The clear hood of a spray cell breathes through round holes in its roof, each covered by a felt mat that stops droplets. Design the part that holds the mat down.

Requirements:
- Roof: flat acrylic, 10 mm thick, with a 100 mm hole and four 4.5 mm screw holes on a 96 mm square about the same centre.
- Mat: 105 mm across, 2 mm thick, lying on the roof over the hole. It must not be crushed or slip sideways.
- At least three quarters of the hole's area stays open.
- A stray water jet from below pushes the mat up with about 1 N.
- The mat is changed with the hood lifted off.
- Quantity: 10 a year.

Ten a year pay for no mould, and the part needs a recess on one side and thin bars on the other, so it is printed from nylon powder. PA12 stands the damp and is kind to the acrylic under the screws.

The frame is 110 mm square, just enough to surround the screw holes, and 5 mm thick. A recess 105.6 mm across and 2 mm deep in its underside centres the mat and matches its thickness, so the felt is held without being crushed.

Three bars, 3 mm wide and 3 mm high, cross the opening at 60 degrees and stop the mat from lifting. They cover about 11% of the hole. Even if one bar took the jet's 1 N alone at mid-span, it would see under 6 MPa.

Four 4.5 mm holes match the roof's, and removing their screws frees the mat.

CAD program (build123d, mm):

```python
"""Vent frame."""

from build123d import *

VENT_D = 100
VENT_PITCH = 96
VENT_SIDE = 110
VENT_T = 5
MAT_D, MAT_T = 105, 2
UP = (0, 0, 1)
ON_FLOOR = (Align.CENTER, Align.CENTER, Align.MIN)


def at(origin, z=UP, x=None):
    return Plane(origin=origin, z_dir=z, x_dir=x).location


def rod(d, length, start, along=UP, mode=Mode.ADD):
    with Locations(at(start, along)):
        Cylinder(d / 2, length, align=ON_FLOOR, mode=mode)


with BuildPart() as frame:
    with BuildSketch():
        RectangleRounded(VENT_SIDE, VENT_SIDE, 4)
        Circle(VENT_D / 2, mode=Mode.SUBTRACT)
        for angle in (0, 60, 120):  # bars over the mat
            Rectangle(VENT_D + 2, 3, rotation=angle)
        with GridLocations(VENT_PITCH, VENT_PITCH, 2, 2):
            Circle(2.25, mode=Mode.SUBTRACT)
    extrude(amount=VENT_T)
    rod(MAT_D + 0.6, MAT_T, (0, 0, 0), mode=Mode.SUBTRACT)

result = frame.part
```
